Spine of a robot's board gripper: it joins the wrist to the jaws' guide rails and drive. Datum: tool axis; y across, z along the beam.

- Tool adapter, behind: Ø34 spigot, six M8 on Ø51, two Ø8 pins at y ±27; reversing torque 410 N·m
- Two rails, in front: 15 wide, at y ±41, M4 screws every 60 from z −340 to 320; pull up to 5 kN under one guide block
- Gear motor, behind: Ø64 pilot at z 250, needing 0.5 sideways play each way; four M5 on 36 × 72
- Its prop, behind: M5 at z 140 and 185
- End blocks, in front: M8 at y ±22, z 353 and −361
- Side plates: inner faces at y ±72, which may be grooved 3 deep, M5 screws at z ±65, ±195 and ±325
- A slide passes over the front, so no screw head may stand proud between the rails.
- Beam length 742; 600 a year

Wrist, rails and drive all locate on this plate, so it is milled from 6061-T6 plate, with threads and pin holes made in a jig. It measures 742 × 150 × 12 mm.

The width puts 3 mm of each long edge into the side plates' grooves, which pass on the rails' load without relying on the edge screws. Twelve millimetres leaves 3.5 mm on each side of the M5 edge threads and 11 mm of M4 thread under the rails.

The rails lie in grooves 1 mm deep and 15.2 wide. These leave 0.2 mm of play, so each rail is pushed against its groove's outer wall while its screws are tightened, which sets the two parallel without a fixture. The wrist's torque goes through the two pins: 410/0.054 = 7.6 kN each, or 95 MPa over the 10 mm of pin that stands in the plate.

The drive's hole is Ø65, 1 mm over the pilot, so that the motor can find the screw's line before it is tightened. Its four M5 screws pass through Ø6 holes, which give the same 0.5 mm each way; the usual Ø5.5 would stop the motor after 0.25 mm, half of what it needs. Their Ø8.5 heads still cover the holes, and have 0.75 mm of room all round in the Ø10 counterbores. Screws between the rails are countersunk or counterbored to clear the slide. Both faces are chamfered 0.5 mm for the fitters' hands.

The part in CadQuery (millimetres):

```python
"""Back plate."""

import math
import cadquery as cq

LEAD = 0.5  # lead-in chamfer
EDGE_BREAK = 0.5  # on cut edges that a hand meets
DRILL_POINT = 140
BEAM_BACK = 258
BEAM_FLOOR = 270
BEAM_END = 371
BEAM_INSIDE = 72
DRIVE_Z = 250
TONGUE = 3
RAIL_Y = 41
RAIL_FOOT = 269
RAIL_Z = (-350, 330)
STOP_Z = 335
END_T = 20


def grid(across, up, about=(0, 0)):
    return [(about[0] + a * across / 2, about[1] + b * up / 2) for a, b in ((-1, -1), (1, -1), (1, 1), (-1, 1))]


BACK_T = BEAM_FLOOR - BEAM_BACK
EDGE_BOLTS = [(BEAM_BACK + BACK_T / 2, z) for z in range(-325, 326, 130)]
MOUNT_Z, END_Z = (STOP_Z + BEAM_END) / 2, END_T / 2 - BEAM_END
BACK_BOLT_Y = (-22, 22)
RAIL_BOLTS = list(range(RAIL_Z[0] + 10, RAIL_Z[1], 60))
RAIL_GROOVE = 15.2
DRIVE_BOLTS, GUSSET_BOLTS = grid(36, 72, (0, DRIVE_Z)), [(0, 140), (0, 185)]  # between the rails, where a driver reaches through the slide's fork
DRIVE_PILOT = 64
ALIGN_ROOM = 1

# blank, with the outline chamfered on both faces
plate = (
    cq.Workplane("YZ", origin=(BEAM_FLOOR, 0, 0))
    .rect(2 * (BEAM_INSIDE + TONGUE), 2 * BEAM_END)
    .extrude(-BACK_T)
    .faces("<X or >X")
    .edges()
    .chamfer(EDGE_BREAK)
)

plate = (
    plate
    # adapter seat
    .pushPoints([(0, 0)])
    .cskHole(34, 34 + 2 * LEAD, 90)
    # drive hole
    .pushPoints([(0, DRIVE_Z)])
    .cskHole(DRIVE_PILOT + ALIGN_ROOM, DRIVE_PILOT + ALIGN_ROOM + 2 * LEAD, 90)
    # rail grooves
    .pushPoints([(-RAIL_Y, 0), (RAIL_Y, 0)])
    .rect(RAIL_GROOVE, 2 * (BEAM_END + 10))
    .cutBlind(RAIL_FOOT - BEAM_FLOOR)
    # adapter screws
    .polarArray(51 / 2, 30, 360, 6)
    .cskHole(9, 2.24 * 8, 90)
    # pin holes; they take the wrist's reversing torque
    .pushPoints([(-27, 0), (27, 0)])
    .hole(8)
    # drive screws; the motor's screws move as far as its pilot
    .pushPoints(DRIVE_BOLTS)
    .cboreHole(5 + ALIGN_ROOM, 10, 6.5)
    .pushPoints(GUSSET_BOLTS)
    .cboreHole(5.5, 10, 6.5)
    # jaw block screws
    .pushPoints([(y, z) for z in (MOUNT_Z, END_Z) for y in BACK_BOLT_Y])
    .hole(9)
    # rail threads
    .pushPoints([(y, z) for y in (-RAIL_Y, RAIL_Y) for z in RAIL_BOLTS])
    .hole(4)
)

# edge threads: M5, 13 deep, in a 4.2 hole drilled 15 deep
side = BEAM_INSIDE + TONGUE
tip = 4.2 / 2 / math.tan(math.radians(DRILL_POINT / 2))
thread = (
    cq.Workplane("XY")
    .polyline([(0, side), (2.5, side), (2.5, side - 13), (2.1, side - 13), (2.1, side - 15), (0, side - 15 - tip)])
    .close()
    .revolve(360, (0, 0, 0), (0, 1, 0))
)
for x, z in EDGE_BOLTS:
    hole = thread.translate((x, 0, z))
    plate = plate.cut(hole).cut(hole.mirror("XZ"))

result = plate
```
